Structural body of a SCARA robot's forearm. Datum: elbow axis and underside (z = 0); distances run outward along the arm.

- Elbow drive: Ø90 body, Ø108 lip resting at z = 14; eight M4 on a 99 mm circle, one 4 mm dowel.
- Wrist gear at 275: Ø110 ring resting at z = 17, twelve M4 on a 102 mm circle. An Ø88 part turns below it.
- Two belt-motor plates, centred at 158.2 (underside z = 64.2) and 87.8 (z = 50.2). Each takes four M4, 55 to either side, 19 beyond and 14 short of centre.
- Cover and two panel legs: M4, on a face at z = 72, near the sides.
- Lower shell: three M3 from below.
- Camera: four M4 from below, at 144.2 and 177.2, 55 to either side.
- M10 stop screw from below at 60; 35 kN sideways in a crash.
- Wrist load: 12.5 kg, or 200 N upward.
- The link's top passes 12 mm below. Its two stop posts rise 8 mm from it and reach out to 67 from the elbow.
- Dry room; 600 a year; no costly dies.

At 600 a year without money for dies, this is a sand casting in A356. I keep it an open tray with 2° of draft outside and 1.5° inside, so the pattern draws and no core is needed.

The floor is 7 mm. The walls are 6 mm at the rim and thicken to about 10 mm at the floor. Seven millimetres can't hold the joints' threads, so the floor rises to 14 mm at the elbow and 22 mm round the wrist seat. The stop screw has its own boss, 16 mm thick.

The motor plates sit high. Their bosses stand on the floor and run into the side walls, which brace them against belt pull.

Both joint seats, the plate seats and the top face are milled from above in one set-up, so the two axes come out parallel and 275 mm apart. The wrist seat opens to 90 mm below, 1 mm clear of the turning part all round. A second set-up does the underside, with a notch for zeroing the elbow, four more M4 holes and the slots in a pad 8 mm deep.

The model, in FreeCAD:

```python
"""Forearm chassis. The arm points along -x from the elbow axis, and z = 0 is its underside."""

import math

import FreeCAD as App
import Part
from FreeCAD import Vector


class Gear:
    """Catalogue sizes of a hat-type strain wave reducer with crossed roller bearing."""

    def __init__(self, d, ring_h, flange_pcd):
        self.d = d
        self.ring_h = ring_h
        self.flange_pcd = flange_pcd


class Motor:
    """Catalogue sizes of an AC servo motor."""

    def __init__(self, shoulder_z):
        self.shoulder_z = shoulder_z  # where a pulley stops; 0 if the shaft is plain


class Holes:
    """Like holes: their mouths, the way into the metal, and drill, tap, ream or slot."""

    def __init__(self, name, points, way, kind, d, depth, blind=False):
        self.name = name
        self.points = points
        self.way = way
        self.kind = kind
        self.d = d
        self.depth = depth
        self.blind = blind


UP = (0, 0, 1)
DOWN = (0, 0, -1)
FORE_L = 275
PITCH = {3: 0.5, 4: 0.7, 5: 0.8, 6: 1, 10: 1.5}
RUN_OUT = 2.5  # pitches of drilled hole under a blind thread
PLAY = 0.04
LEAD_IN = 0.5
STOCK = 2  # on the machined faces of castings
OUTER_DRAFT, INNER_DRAFT = 2, 1.5
PLATE_T = 4.76
MARK_W = 4
MARK_H = 5
GEAR_25 = Gear(110, 19, 102)
GEAR_20 = Gear(90, 17, 84)
MOTOR_200 = Motor(4)
LUG_R = 60
ELBOW_MARK = (68, 78)  # from the elbow
FORE_R, FORE_HALF_W, CHASSIS_H, CHASSIS_STEP = 63.5, 70, 72, 3.5
FIN_RAMP, FIN_START, FIN_END, FIN_W, FIN_H, FIN_PITCH, FIN_SLOT = -134, -121, -73, 90, 8, 5.75, 3.175
RIM_W, FLOOR_T, SEAT_Z, BOSS_D, STOP_BOSS_D = 6, 7, 14, 14, 28
J2_FLANGE_D = 108
J2_FLANGE_PCD = 99
J4_FACE_Z, J4_PAD_Z, J4_LIP_D, J4_CLOCK = 36, 22, 90, 15
J4_FLANGE_D = 112
J2_ROOM_D, J4_ROOM_D = J2_FLANGE_D + 1, J4_FLANGE_D + 4  # milled into the chassis
BELT_W = 9
PULLEY_FACE = 11
PULLEY_FLANGE = 1.5
J3_BELT_Z = 58.5
J4_BELT_Z = 44.5
J3_MOTOR_X, J4_MOTOR_X = -158.2, -87.8  # belts 375 and 520 long
PLATE_SLOT_X = (-19, 14)
PLATE_SLOT_Y = 55
PLATE_SEAT_Y = 64
NOTCH_BOSS_W = 20
LEG_X = -35
LEG_FOOT_SCREWS = (8, 54.5)
FLUTES = [(6.5, 58.5), (-225.5, 61)]
TEAL_LUG_Y = 50.5
TAIL_SCREW_X = 102
J4_SEAT_Z, J4_SEAT_D = J4_FACE_Z - GEAR_25.ring_h, GEAR_25.d + 2 * PLAY
PULLEY_H, BELT_IN_PULLEY = PULLEY_FACE + PULLEY_FLANGE, PULLEY_FACE - BELT_W / 2 - 0.5  # from the open rim to the belt's middle
J3_PLATE_Z, J4_PLATE_Z = (z - BELT_IN_PULLEY + PULLEY_H + MOTOR_200.shoulder_z - PLATE_T for z in (J3_BELT_Z, J4_BELT_Z))


def tan(degrees):
    return math.tan(math.radians(degrees))


def polar(r, degrees, z=0, x=0):
    return (x + r * math.cos(math.radians(degrees)), r * math.sin(math.radians(degrees)), z)


def circle_of(count, pcd, z=0, start=0, x=0):
    return [polar(pcd / 2, start + 360 * k / count, z, x) for k in range(count)]


def both_sides(*points):
    return [(x, side * y, z) for x, y, z in points for side in (1, -1)]


def by_name(*sets):
    return {holes.name: holes for holes in sets}


PLATE_BOSSES = [both_sides(*[(x + slot, PLATE_SLOT_Y, z) for slot in PLATE_SLOT_X]) for x, z in ((J3_MOTOR_X, J3_PLATE_Z), (J4_MOTOR_X, J4_PLATE_Z))]
TENSION_SCREWS, PLATE_SCREWS = ([p for bosses in PLATE_BOSSES for p in bosses[k:k + 2]] for k in (0, 2))
J2_FLANGE_SCREWS = (25, 65, 105, 150)  # to each side, between the bosses
TEAL_SCREWS = [*both_sides((0, TEAL_LUG_Y, 0)), (TAIL_SCREW_X, 0, 0)]
CHASSIS_HOLES = by_name(
    Holes("cover", both_sides(*[(x, y, CHASSIS_H) for x, y in FLUTES]), DOWN, "tap", 4, 9, True),
    Holes("leg", both_sides(*[(LEG_X + s * LEG_FOOT_SCREWS[0], LEG_FOOT_SCREWS[1], CHASSIS_H) for s in (-1, 1)]), DOWN, "tap", 4, 9.5, True),
    Holes("J3 plate", PLATE_BOSSES[0], DOWN, "tap", 4, 10.5, True),
    Holes("J4 plate", PLATE_BOSSES[1], DOWN, "tap", 4, 10.5, True),
    Holes("J2 flange", both_sides(*[polar(J2_FLANGE_PCD / 2, a, SEAT_Z) for a in J2_FLANGE_SCREWS]), DOWN, "tap", 4, 10.1, True),
    Holes("J4 reducer", circle_of(12, GEAR_25.flange_pcd, J4_SEAT_Z, J4_CLOCK, -FORE_L), DOWN, "tap", 4, 9.5, True),
    Holes("dowel", [(J2_FLANGE_PCD / 2, 0, SEAT_Z)], DOWN, "ream", 4, 6, True),
    Holes("stop", [(-LUG_R, 0, 0)], UP, "tap", 10, SEAT_Z + STOCK),
    Holes("teal drum", [(x - FORE_L, y, z) for x, y, z in TEAL_SCREWS[:2]], UP, "tap", 3, 6, True),
    Holes("teal tail", [(TAIL_SCREW_X - FORE_L, 0, 0)], UP, "tap", 3, FLOOR_T),
    Holes("camera", [(x, y, 0) for x, y, z in PLATE_BOSSES[0]], UP, "tap", 4, 8, True),
)
FIN_SLOTS = [FIN_END - FIN_PITCH * k - FIN_PITCH + FIN_SLOT / 2 for k in range(8)]


def line(a, b):
    return Part.LineSegment(Vector(*a), Vector(*b)).toShape()


def arc(a, b, c):
    return Part.Arc(Vector(*a), Vector(*b), Vector(*c)).toShape()


def rectangle(x0, x1, width, z):
    y = width / 2
    return Part.makePolygon([Vector(x0, -y, z), Vector(x1, -y, z), Vector(x1, y, z), Vector(x0, y, z), Vector(x0, -y, z)])


def rounded_rectangle(length, width, r, x, y, z):
    x0, x1, y0, y1 = x - length / 2, x + length / 2, y - width / 2, y + width / 2
    k = r * (1 - math.sqrt(0.5))
    return Part.Wire([
        line((x0 + r, y0, z), (x1 - r, y0, z)),
        arc((x1 - r, y0, z), (x1 - k, y0 + k, z), (x1, y0 + r, z)),
        line((x1, y0 + r, z), (x1, y1 - r, z)),
        arc((x1, y1 - r, z), (x1 - k, y1 - k, z), (x1 - r, y1, z)),
        line((x1 - r, y1, z), (x0 + r, y1, z)),
        arc((x0 + r, y1, z), (x0 + k, y1 - k, z), (x0, y1 - r, z)),
        line((x0, y1 - r, z), (x0, y0 + r, z)),
        arc((x0, y0 + r, z), (x0 + k, y0 + k, z), (x0 + r, y0, z)),
    ])


def disc(d, z0, z1, x=0):
    return Part.makeCylinder(d / 2, abs(z1 - z0), Vector(x, 0, min(z0, z1)))


def cone(d, z0, z1, draft, x=0):
    """A boss or well that is d across at z0 and narrows toward z1."""
    h = abs(z1 - z0)
    return Part.makeCone(d / 2, d / 2 - h * tan(draft), h, Vector(x, 0, z0), Vector(0, 0, math.copysign(1, z1 - z0)))


def seat(d, mouth, floor, x=0):
    """A bore with its lead-in chamfer."""
    lead_in = cone(d + 2 * LEAD_IN, mouth, mouth + math.copysign(LEAD_IN, floor - mouth), 45, x)
    return disc(d, mouth, floor, x).fuse(lead_in)


def mark(start, end, z, depth):
    """A zero mark: a slot along the x axis, from the face at z."""
    r = MARK_W / 2
    slot = Part.Wire([
        line((start, -r, z), (end, -r, z)),
        arc((end, -r, z), (end + r, 0, z), (end, r, z)),
        line((end, r, z), (start, r, z)),
        arc((start, r, z), (start - r, 0, z), (start, -r, z)),
    ])
    return Part.Face(slot).extrude(Vector(0, 0, depth))


def pilot_of(holes):
    """Size and depth of the drill that comes first."""
    if holes.kind == "tap":
        pitch = PITCH[holes.d]
        return round(holes.d - pitch, 1), holes.depth + RUN_OUT * pitch
    return (holes.d - 0.2, holes.depth + 1) if holes.kind in ("ream", "slot") else (holes.d, holes.depth)


def drill(shape, *sets):
    """Cuts sets of holes. Blind ones end in the first drill's point."""
    for holes in sets:
        r = holes.d / 2
        points = [(0, 0), (r, 0), (r, holes.depth)]
        if holes.blind:
            d, depth = pilot_of(holes)
            points += [(d / 2, holes.depth), (d / 2, depth)] if d < holes.d else []
            points.append((0, depth + d / 2 / tan(59)))
        else:
            points.append((0, holes.depth))
        points.append((0, 0))
        profile = Part.Face(Part.makePolygon([Vector(x, 0, z) for x, z in points]))
        cutter = profile.revolve(Vector(0, 0, 0), Vector(0, 0, 1), 360)
        turn = App.Rotation(Vector(1, 0, 0), 180 if holes.way == DOWN else 0)
        shape = shape.cut([cutter.transformed(App.Placement(Vector(*point), turn).toMatrix()) for point in holes.points])
    return shape


def fore_plan(grow, z):
    """Two round ends and bowed sides."""
    r, bow = FORE_R + grow, FORE_HALF_W - FORE_R
    x, y, _ = polar(r, math.degrees(math.acos(FORE_L * bow / (FORE_L ** 2 / 4 + bow ** 2))))
    return Part.Wire([
        arc((x, -y, z), (r, 0, z), (x, y, z)),
        arc((x, y, z), (-FORE_L / 2, r + bow, z), (-FORE_L - x, y, z)),
        arc((-FORE_L - x, y, z), (-FORE_L - r, 0, z), (-FORE_L - x, -y, z)),
        arc((-FORE_L - x, -y, z), (-FORE_L / 2, -r - bow, z), (x, -y, z)),
    ])


def wall_boss(x, y, top, length=0):
    """A drafted boss that stands on the chassis floor and runs into the side wall."""
    inset = top * tan(INNER_DRAFT)
    r = BOSS_D / 2 + inset
    middle = y + math.copysign(20 - r, y)
    return Part.makeLoft([
        rounded_rectangle(2 * r + length, 40, r - 0.5, x, middle, 0),
        rounded_rectangle(BOSS_D + length, 40 - 2 * inset, BOSS_D / 2 - 0.5, x, middle, top),
    ], True, True)


def chassis_casting():
    top = CHASSIS_H + STOCK
    grow = CHASSIS_STEP - RIM_W
    room = Part.makeLoft([
        fore_plan(grow - (top + 1 - FLOOR_T) * tan(INNER_DRAFT), FLOOR_T),
        fore_plan(grow, top + 1),
    ], True, True)
    room = room.makeFillet(3, [e for e in room.Edges if abs(e.CenterOfMass.z - FLOOR_T) < 0.01])
    for x, y, z in CHASSIS_HOLES["cover"].points + PLATE_SCREWS:
        room = room.cut(wall_boss(x, y, z + STOCK))
    for x, y, z in TENSION_SCREWS:
        room = room.cut(wall_boss(x, y, z + STOCK, NOTCH_BOSS_W - BOSS_D))
    for side in (1, -1):
        room = room.cut(wall_boss(LEG_X, side * LEG_FOOT_SCREWS[1], top, 2 * LEG_FOOT_SCREWS[0]))
    for x, z in ((0, SEAT_Z), (-FORE_L, J4_PAD_Z)):
        room = room.cut(cone(2 * FORE_R + 12, 0, z + STOCK, 10, x))
    room = room.cut(cone(STOP_BOSS_D, 0, SEAT_Z + STOCK, 10, -LUG_R))

    body = Part.makeLoft([
        fore_plan(CHASSIS_STEP + CHASSIS_H * tan(OUTER_DRAFT), 0),
        fore_plan(CHASSIS_STEP, CHASSIS_H),
    ], True, True)
    fin_pad = Part.makeLoft([
        rectangle(FIN_START, FIN_END, FIN_W, -FIN_H),
        rectangle(FIN_RAMP, FIN_END + 0.5, FIN_W + 1, 0),
    ], True, True)
    return body.cut(room).fuse(fin_pad).removeSplitter()


def plate_seat(x, y, z):
    plan = rounded_rectangle(34, 30, 8.5, x, math.copysign(PLATE_SEAT_Y - 15, y), z)
    return Part.Face(plan).extrude(Vector(0, 0, STOCK + 1))


chassis = chassis_casting()
for x, d, z in ((0, J2_ROOM_D, SEAT_Z), (-FORE_L, J4_ROOM_D, J4_PAD_Z)):
    chassis = chassis.cut(disc(d, z, CHASSIS_H, x))
chassis = chassis.cut(seat(GEAR_20.d, SEAT_Z, 0))
chassis = chassis.cut(seat(J4_SEAT_D, J4_PAD_Z, J4_SEAT_Z, -FORE_L))
chassis = chassis.cut(disc(J4_LIP_D, 0, J4_SEAT_Z, -FORE_L))
chassis = chassis.cut(mark(*ELBOW_MARK, 0, MARK_H))
for x, y, z in PLATE_BOSSES[0] + PLATE_BOSSES[1]:
    chassis = chassis.cut(plate_seat(x, y, z))
chassis = chassis.cut([
    Part.makeBox(FIN_SLOT, FIN_W + 4, FIN_H - 0.5, Vector(x - FIN_SLOT / 2, -FIN_W / 2 - 2, -FIN_H))
    for x in FIN_SLOTS
])
chassis = drill(chassis, *CHASSIS_HOLES.values())

result = chassis.removeSplitter()
Part.show(result)
```
